- The link between elbow and wrist of a robot arm that lifts 30 kg. 40 a year.
- Datum: the elbow axis, and the face toward the upper arm; x to the wrist, depth away from the upper arm.
- Elbow reducer: 103.95 mm pilot from depth 0 to 12, then a 140 mm case to depth 50. Twelve M6 screws on a 124 mm circle.
- The upper arm, 92 mm wide, turns 3 mm in front of the datum face.
- Wrist: its 72 x 80 mm end meets this piece at x 525. A block 40 mm long, 59.9 mm high and 66 mm deep reaches inside, with M6 threads above and below at x 505, depths 24 and 48.
- Two amplifier boards, 68 x 50 mm, M3 holes on 60 x 42 mm, ride near the elbow. Their leads run inside to the wrist.
- Covers: a 2 mm lid over the far side, to x 299, on seven M3 screws; a 6 mm lid over the near side, from x 265 to 525, on eight M3; a cap on the root's rear end, on two M4. The elbow stops 21° short of folded, where the near lid still passes the upper arm's edge by over 11 mm.
- Load: 294 N at x 1,161, plus wrist and gripper; 650 N m peak at the elbow.
- Rain, knocks.

Reducer, boards and wrist all need room inside, so this is a hollow beam with a deep root. It is milled from one block of 6061-T6, from both sides, which saves a joint between root and tube.

The root is hollowed from the far side down to a 12 mm floor. That floor is the reducer's seat, as thick as its pilot is long, and holds its twelve threads. The boards screw to the same floor. A round end of 76 mm radius leaves 5.5 mm of wall round the case.

The tube is 80 x 72 mm and hollowed from the near side, with 10 mm above and below and 6 mm at the back. At its start the load and the wrist bend it with about 310 N m. The open channel has a section modulus of 47,000 mm³, so that is 7 MPa; stiffness is what the depth buys.

The wrist's block slides into the 60 mm high mouth, and countersunk M6 screws hold it from above and below. The leads pass from root to tube through an 18 mm slot at mid height, where bending is least.

CAD program (build123d, mm):

```python
"""Forearm."""

import math
from functools import cache
from build123d import *

def polar(radius, angle, x=0, y=0):
    return x + radius * math.cos(math.radians(angle)), y + radius * math.sin(math.radians(angle))


def circle_of(count, diameter, start=0, x=0, y=0):
    return [polar(diameter / 2, start + 360 * k / count, x, y) for k in range(count)]


def grid(xs, ys):
    return [(x, y) for x in xs for y in ys]


def corners(dx, dy, x=0, y=0):
    return grid((x - dx / 2, x + dx / 2), (y - dy / 2, y + dy / 2))


PITCH = {3: 0.5, 4: 0.7, 5: 0.8, 6: 1, 8: 1.25}
CLEARANCE = {3: 3.4, 4: 4.5, 5: 5.5, 6: 6.6, 8: 9}
LEAD_IN = 0.5
THROUGH_SHAFT = (25, 17)
ELBOW_DOWELS = circle_of(4, 66)
ARM_BELT_Z = 28
SERVO_SCREWS = corners(60, 42)
ELBOW_GEAR = dict(output=80, pilot=104, case=140, heights=(5, 17, 55), inner=(8, 60, 8), outer=(12, 124), shaft=(*THROUGH_SHAFT, -32, 54), key=5 - ARM_BELT_Z, dowels=ELBOW_DOWELS)
FOREARM_W, FOREARM_REAR, ROOT_END, FOREARM_END, FOREARM_H, ROOT_R = 72, -58, 265, 525, 80, 76
ROOT = [(FOREARM_REAR, -32), (ROOT_END, -32), (ROOT_END, FOREARM_H / 2), (210, 93), (FOREARM_REAR, 93)]
ROOT_SCREWS = [(-54, 89), (75, 89), (205, 89), (261, 30), (261, -28), (170, -28), (80, -28)]
LID_SCREWS_ARM, FOREARM_SERVOS = grid((271, 353, 435, 519), (-35, 35)), [(108, 30), (182, 22)]
CAP_SCREWS = grid([70], (16, 56))
WRIST_BLOCK = (40, 60, 66)
WRIST_BLOCK_SCREWS = grid([FOREARM_END - 20], (24, 48))


def outline(points):
    """A closed sketch through corners (x, y) or (x, y, radius)."""
    ends = []
    for before, here, after in zip([points[-1], *points], points, [*points[1:], points[0]]):
        corner, radius = Vector(*here[:2]), here[2] if len(here) > 2 else 0
        back, on = (Vector(*before[:2]) - corner).normalized(), (Vector(*after[:2]) - corner).normalized()
        half = math.radians(back.get_angle(on)) / 2
        reach = radius / math.tan(half)
        ends.append((corner + back * reach, radius and corner + (back + on).normalized() * radius * (1 / math.sin(half) - 1), corner + on * reach))
    edges = []
    for (start, middle, end), following in zip(ends, [*ends[1:], ends[0]]):
        if isinstance(middle, Vector):
            edges.append(Edge.make_three_point_arc(start, middle, end))
        if (following[0] - end).length > 1e-6:
            edges.append(Edge.make_line(end, following[0]))
    return facing_up(edges)


def facing_up(edges):
    face = Face(Wire(edges))
    return face if face.normal_at().Z > 0 else -face


def rect(x0, x1, y0, y1, r=0):
    return outline([(x0, y0, r), (x1, y0, r), (x1, y1, r), (x0, y1, r)])


def disc(d, x=0, y=0):
    return Face(Wire.make_circle(d / 2, Plane((x, y, 0))))


def pear(r0, r1, length, x=0, y=0):
    """Two circles along x and their tangents."""
    lean = math.degrees(math.acos((r0 - r1) / length))
    a, b, c, d = polar(r0, lean, x, y), polar(r0, -lean, x, y), polar(r1, -lean, x + length, y), polar(r1, lean, x + length, y)
    return facing_up([Edge.make_three_point_arc(a, (x - r0, y), b), Edge.make_line(b, c), Edge.make_three_point_arc(c, (x + length + r1, y), d), Edge.make_line(d, a)])


def inset(sketch, by):
    return facing_up(sketch.outer_wire().offset_2d(-by, Kind.INTERSECTION).edges())


def rounded(sketch, radius):
    """The sketch with its sharp corners filleted."""
    face = sketch.faces()[0]
    ways = lambda v: [e.tangent_at(0 if (e.position_at(0) - Vector(v)).length < 1e-4 else 1) for e in face.edges() if min((e.position_at(t) - Vector(v)).length for t in (0, 1)) < 1e-4]
    return face.fillet_2d(radius, [v for v in face.vertices() if len(w := ways(v)) == 2 and abs(w[0].dot(w[1])) < 0.99])


def half_section(points):
    """The half section of a turned piece through (diameter, z) or (diameter, z, chamfer)."""
    spots, out = [Vector(p[0] / 2, 0, p[1]) for p in points], []
    for k, (spot, point) in enumerate(zip(spots, points)):
        neighbours = (spots[k - 1], spots[(k + 1) % len(spots)])
        out += [spot + (other - spot).normalized() * point[2] for other in neighbours] if len(point) > 2 else [spot]
    return Face(Wire.make_polygon(out))


def frame(origin=(0, 0, 0), x=(1, 0, 0), z=(0, 0, 1)):
    return Location(Plane(origin, x_dir=x, z_dir=z))


HERE, OVER = Location(), frame(z=(0, 0, -1))
FROM_LEFT = frame(z=(0, -1, 0))  # sketch (x, z), height -y
FROM_RIGHT = frame(z=(0, 1, 0))  # sketch (x, -z), height y
FROM_FRONT = frame(x=(0, -1, 0), z=(-1, 0, 0))  # sketch (-y, z), height -x


def over(points):
    """The same points, seen from the other face."""
    return [(x, -y) for x, y in points]


def pad(sketch, z0, z1, on=HERE, draft=0, mode=Mode.ADD):
    """Extrudes one sketch or several from z0 to z1; with draft they narrow on the way."""
    faces = [f if z1 > z0 else -f for s in (sketch if isinstance(sketch, list) else [sketch]) for f in s.faces()]
    extrude([on * Pos(0, 0, z0) * f for f in faces], amount=abs(z1 - z0), taper=draft, mode=mode)


def pocket(sketch, z0, z1, on=HERE, draft=0):
    pad(sketch, z0, z1, on, draft, Mode.SUBTRACT)


def bore(points, steps, on=HERE):
    """Stepped holes: steps are (diameter, z) from the mouth down, with an optional chamfer."""
    tool = Solid.revolve(half_section([(0, steps[0][1]), *steps, (0, steps[-1][1])]), 360, Axis.Z)
    with Locations(*[on * Pos(x, y) for x, y in points]):
        add(tool, mode=Mode.SUBTRACT)


def holes(points, d, top, bottom, on=HERE):
    bore(points, [(d, top), (d, bottom)], on)


def seat(points, d, top, bottom, on=HERE):
    """A fitted bore with its lead-in."""
    bore(points, [(d + 2 * LEAD_IN, top), (d, top - math.copysign(LEAD_IN, top - bottom)), (d, bottom)], on)


def tapped(points, m, top, depth, on=HERE):
    """Blind threads, with the tap drill's run-out. A through thread is a hole of the major diameter."""
    core = m - PITCH[m]
    bore(points, [(m, top), (m, top - depth), (core, top - depth), (core, top - depth - 2 * PITCH[m])], on)


def countersunk(points, m, top, bottom, on=HERE):
    """For ISO 10642 heads."""
    bore(points, [(2.24 * m, top), (CLEARANCE[m], top - (2.24 * m - CLEARANCE[m]) / 2), (CLEARANCE[m], bottom)], on)


def moved(points, x, y, angle=0):
    return [tuple((Location((x, y, 0), angle) * Pos(*p)).position)[:2] for p in points]


def gear_screws(gear, which):
    count, diameter = gear[which][:2]
    return circle_of(count, diameter, 180 / count)


def wrist_block_faces():
    return (FROM_LEFT, WRIST_BLOCK_SCREWS), (FROM_RIGHT, over(WRIST_BLOCK_SCREWS))


@cache
def make_forearm():
    """The root is hollowed from the far side, for the elbow's reducer; the tube from the near side."""
    half = FOREARM_H / 2
    with BuildPart() as part:
        side = [(FOREARM_REAR, -32), (ROOT_END - 24, -32, 30), (ROOT_END, -half, 10), (FOREARM_END, -half), (FOREARM_END, half), (*ROOT[2], 20), (*ROOT[3], 12), (*ROOT[4], 3)]
        body = (outline(side) + disc(2 * ROOT_R)).faces()[0]
        pad(body.fillet_2d(11, [v for v in body.vertices() if abs(Vector(v).length - ROOT_R) < 1e-3 and v.X < ROOT_R - 1e-3]), 0, FOREARM_W)
        pocket(rounded(inset(outline(ROOT), 8) + disc(2 * ROOT_R - 11), 11), FOREARM_W, 12)
        pocket(pear(9, 9, 36, ROOT_END - 16), FOREARM_W, FOREARM_W - 24)  # the cable's way into the tube
        pocket(rect(ROOT_END + 12, FOREARM_END + 20, -WRIST_BLOCK[1] / 2, WRIST_BLOCK[1] / 2, 11), 0, WRIST_BLOCK[2])
        seat([(0, 0)], ELBOW_GEAR["pilot"], 12, 0)
        holes(gear_screws(ELBOW_GEAR, "outer"), 6, 12, 0)
        tapped([p for at in FOREARM_SERVOS for p in moved(SERVO_SCREWS, *at)], 3, 12, 8)
        tapped(ROOT_SCREWS, 3, FOREARM_W, 8)
        tapped(over(LID_SCREWS_ARM), 3, 0, 8, OVER)
        for on, spots in wrist_block_faces():
            countersunk(spots, 6, half, WRIST_BLOCK[1] / 2, on)
        holes([(-y, z) for y, z in CAP_SCREWS], 4, -FOREARM_REAR, -FOREARM_REAR - 10, FROM_FRONT)
    return part.part


result = make_forearm()
```
